A fibre plug's cable clamp opens like a flap so that the cable can be laid in. Design the flap. Datum: its pivot axis; x toward the cable, z up, in mm; the fibre runs at z 0.95.

- The housing offers a neck 4.5 wide with a 1.4 stub standing out 0.4 on each side, bevelled underneath, and a round knuckle of radius 1.5.
- Opening: 35° or more, ended by the housing's radial stop face, 142° below the x direction, radius 1.5 to 2.25.
- It completes a right-hand thread about the fibre: crest 4.9, root 4.0, pitch 1, x 4 to 9, in phase with the housing's upper half.
- It carries the lower of two jaws, x 9 to 16, which a nut's 30° cone closes on a 3 mm jacket starting at x 12. Pull: 29 N on the pair.
- Neighbours at 6.25 pitch.
- V-0 flame class, 300,000 a year.

The flap has to snap over fixed stubs and then carry half the cable pull, so it is injection moulded in V-0 nylon, 6 mm wide to stay inside the port pitch.

Two 0.65 mm cheeks carry 1.6 mm holes for the stubs. Each spreads 0.3 mm at assembly. They are rooted only in the end wall, 3.4 mm from the hole's centre and 2.7 mm from the stub's near edge, on which they bear as they spread, so the strain is about 1.5 × 0.65 × 0.3 / 2.7² = 4.0%. The back is 3.7 mm wide and stands free of them for that reason. Dry nylon takes about 4% once and conditioned nylon about 6%, so the flaps must be conditioned before they are snapped on.

The back ends in a tongue that meets the housing's stop face at 40°.

Behind the end wall come the lower half thread and the jaw, moulded 1.2° open. Its four teeth reach a 2.1 mm circle when the nut closes it, with steep flanks against the pull. A trough 1.8 mm wide passes the buffered fibre but not the jacket.

The mould halves form cheeks, holes and thread; one slide forms the inside.

The part in FreeCAD (millimetres):

```python
"""Lid, closed. X runs back along the fibre from the plug's front face, so the brief's pivot axis is at x 21, z -0.95. The boot is the brief's nut."""

import FreeCAD as App
import Part
from FreeCAD import Vector
from math import cos, radians, sin, sqrt, tan

PLAY = 0.1  # a side, on running fits
BLOCK = 5.7
TAIL_X = 25
TROUGH_W, TROUGH_H = 1.8, 3  # too narrow for a jacket, and high for the fibre's bow
PIVOT_X, PIVOT_Z, PIVOT_D, CHEEK_R = 21, -0.95, 1.4, 1.85
TONGUE_R, TONGUE_ANGLE, TONGUE_END, TONGUE_Z = 2.15, -102, 22.4, -3.4
LID_W = 6
LID_T = 0.65
BACK_W = 3.7
BACK_T = 1.15
LID_WALL_X = 24.4
KNUCKLE_R = 1.5
LID_BOTTOM = PIVOT_Z - CHEEK_R
THREAD_D, THREAD_ROOT_D, PITCH, TURNS, FLANK, CREST_W = 4.9, 4, 1, 5, 7, 0.35
JAW_X, JAW_END = TAIL_X + TURNS * PITCH, 37
JAW_D, JAW_TIP_D, JAW_NOSE_D, JAW_OPEN, CONE_ANGLE = THREAD_ROOT_D, 3.7, 3.3, 1.2, 30
TEETH, TOOTH_PITCH, TOOTH_D, GULLET_D = 4, 1.1, 2.1, 2.7
JAW_ROOT_X, JAW_ROOT_Z = JAW_X + 0.1, (JAW_D + TROUGH_H) / 4
BOOT_D = 6


def turned(*outline):
    """The solid that an outline of (x, radius) sweeps about the fibre's axis."""
    points = [Vector(x, r, 0) for x, r in outline]
    face = Part.Face(Part.makePolygon(points + points[:1]))
    return face.revolve(Vector(0, 0, 0), Vector(1, 0, 0), 360)


def rod(d, start, end):
    return turned((start, 0), (end, 0), (end, d / 2), (start, d / 2))


def off_pivot(radius, angle):
    return PIVOT_X + radius * cos(radians(angle)), PIVOT_Z + radius * sin(radians(angle))


def thread(crest_d, root_d, crest_w, flank, start):
    """A right-hand ridge, as one solid a turn."""
    crest, foot = crest_d / 2, root_d / 2 - 0.1
    foot_w = crest_w + 2 * (crest - foot) * tan(radians(flank))
    profile = Part.makePolygon([
        Vector(foot, 0, -foot_w / 2),
        Vector(crest, 0, -crest_w / 2),
        Vector(crest, 0, crest_w / 2),
        Vector(foot, 0, foot_w / 2),
        Vector(foot, 0, -foot_w / 2),
    ])
    helix = Part.Wire(Part.makeHelix(PITCH, PITCH, crest))
    turn = helix.makePipeShell([profile], True, True)
    along_x = App.Rotation(Vector(0, 1, 1), Vector(0, -1, 1), Vector(1, 0, 0), "ZXY")
    ridges = []
    for k in range(-1, TURNS + 1):
        ridge = turn.copy()
        ridge.Placement = App.Placement(Vector(start + k * PITCH, 0, 0), along_x)
        ridges.append(ridge)
    return ridges


def trough(start):
    """The fibre's way through the threaded tail."""
    r = TROUGH_W / 2
    h = TROUGH_H / 2 - r
    slot = Part.Wire([
        Part.LineSegment(Vector(start, r, -h), Vector(start, r, h)).toShape(),
        Part.Arc(Vector(start, r, h), Vector(start, 0, h + r), Vector(start, -r, h)).toShape(),
        Part.LineSegment(Vector(start, -r, h), Vector(start, -r, -h)).toShape(),
        Part.Arc(Vector(start, -r, -h), Vector(start, 0, -h - r), Vector(start, r, -h)).toShape(),
    ])
    return Part.Face(slot).extrude(Vector(JAW_X - start, 0, 0))


def jaw():
    """The upper toothed jaw: round when the boot has closed it, and moulded sprung open."""
    tooth = [(0, GULLET_D), (0.4, TOOTH_D), (0.6, TOOTH_D), (0.65, GULLET_D)]  # the steep flank faces the pull
    teeth = [(JAW_END - k * TOOTH_PITCH - run, d / 2) for k in range(TEETH) for run, d in tooth]
    nose_l = (JAW_TIP_D - JAW_NOSE_D) / 2 / tan(radians(CONE_ANGLE))
    below = Part.makeBox(100, 100, 50, Vector(-50, -50, 0.15 - 50))
    closed = turned(
        (JAW_X - 0.1, TROUGH_H / 2 + 0.03),
        (JAW_X - 0.1, JAW_D / 2 - 0.03),
        (JAW_END - nose_l, JAW_TIP_D / 2),
        (JAW_END, JAW_NOSE_D / 2),
        *teeth,
    ).cut(below)
    return closed.rotated(Vector(JAW_ROOT_X, 0, JAW_ROOT_Z), Vector(0, 1, 0), -JAW_OPEN)


def half_tail():
    """The lid's half of the boot's thread, the bottom one, and one jaw."""
    tail = rod(THREAD_ROOT_D, TAIL_X - 2 * PITCH, JAW_X + 2 * PITCH)
    for ridge in thread(THREAD_D, THREAD_ROOT_D, CREST_W, FLANK, TAIL_X):
        tail = tail.fuse(ridge)
    envelope = turned(
        (TAIL_X, 0), (TAIL_X, BOOT_D / 2), (JAW_X - PITCH, BOOT_D / 2), (JAW_X, JAW_D / 2 + 0.05), (JAW_X, 0)
    )
    above = Part.makeBox(100, 100, 50, Vector(-50, -50, 0))
    lower_jaw = jaw().rotated(Vector(0, 0, 0), Vector(1, 0, 0), 180)
    return tail.common(envelope).cut(above).fuse(lower_jaw)


# Cheeks and end wall
side = LID_W / 2
bottom_front = Vector(PIVOT_X, side, LID_BOTTOM)
bottom_back = Vector(TAIL_X, side, LID_BOTTOM)
top_back = Vector(TAIL_X, side, 0)
top_front = Vector(PIVOT_X + sqrt(CHEEK_R**2 - PIVOT_Z**2), side, 0)
cheek = Part.Wire([
    Part.LineSegment(bottom_front, bottom_back).toShape(),
    Part.LineSegment(bottom_back, top_back).toShape(),
    Part.LineSegment(top_back, top_front).toShape(),
    Part.Arc(top_front, Vector(PIVOT_X - CHEEK_R, side, PIVOT_Z), bottom_front).toShape(),
])
lid = Part.Face(cheek).extrude(Vector(0, -LID_W, 0))
side_edges = [e for e in lid.Edges if abs(e.CenterOfMass.y) > side - 0.01]
lid = lid.makeFillet(
    0.2,
    [e for e in side_edges if isinstance(e.Curve, Part.Circle) or e.CenterOfMass.z < LID_BOTTOM + 0.01],
)
pivot_hole = Part.makeCylinder(PIVOT_D / 2 + PLAY, LID_W, Vector(PIVOT_X, -LID_W / 2, PIVOT_Z), Vector(0, 1, 0))
lid = lid.cut(pivot_hole).cut(
    Part.makeBox(LID_WALL_X, LID_W - 2 * LID_T, 2 * BLOCK, Vector(0, LID_T - LID_W / 2, -BLOCK))
)

# The back ends in the tongue that stops the open lid; it stands free of the cheeks, so that they can spread
knuckle_room = Part.makeCylinder(KNUCKLE_R + PLAY, LID_W, Vector(PIVOT_X, -LID_W / 2, PIVOT_Z), Vector(0, 1, 0))
outline = [
    Vector(x, BACK_W / 2, z)
    for x, z in [
        (PIVOT_X, PIVOT_Z),
        off_pivot(TONGUE_R, TONGUE_ANGLE),
        (PIVOT_X + 0.4, TONGUE_Z + 0.1),
        (TONGUE_END, TONGUE_Z),
        (TONGUE_END - 0.1, LID_BOTTOM),
        (LID_WALL_X, LID_BOTTOM),
        (LID_WALL_X, LID_BOTTOM + BACK_T),
        (PIVOT_X, LID_BOTTOM + BACK_T),
    ]
]
back = Part.Face(Part.makePolygon(outline + outline[:1])).extrude(Vector(0, -BACK_W, 0)).cut(knuckle_room)
lid = lid.fuse(back).removeSplitter()

# Half thread, jaw and cable trough
lid = lid.fuse(half_tail()).cut(trough(LID_WALL_X)).removeSplitter()

result = lid
Part.show(result)
```
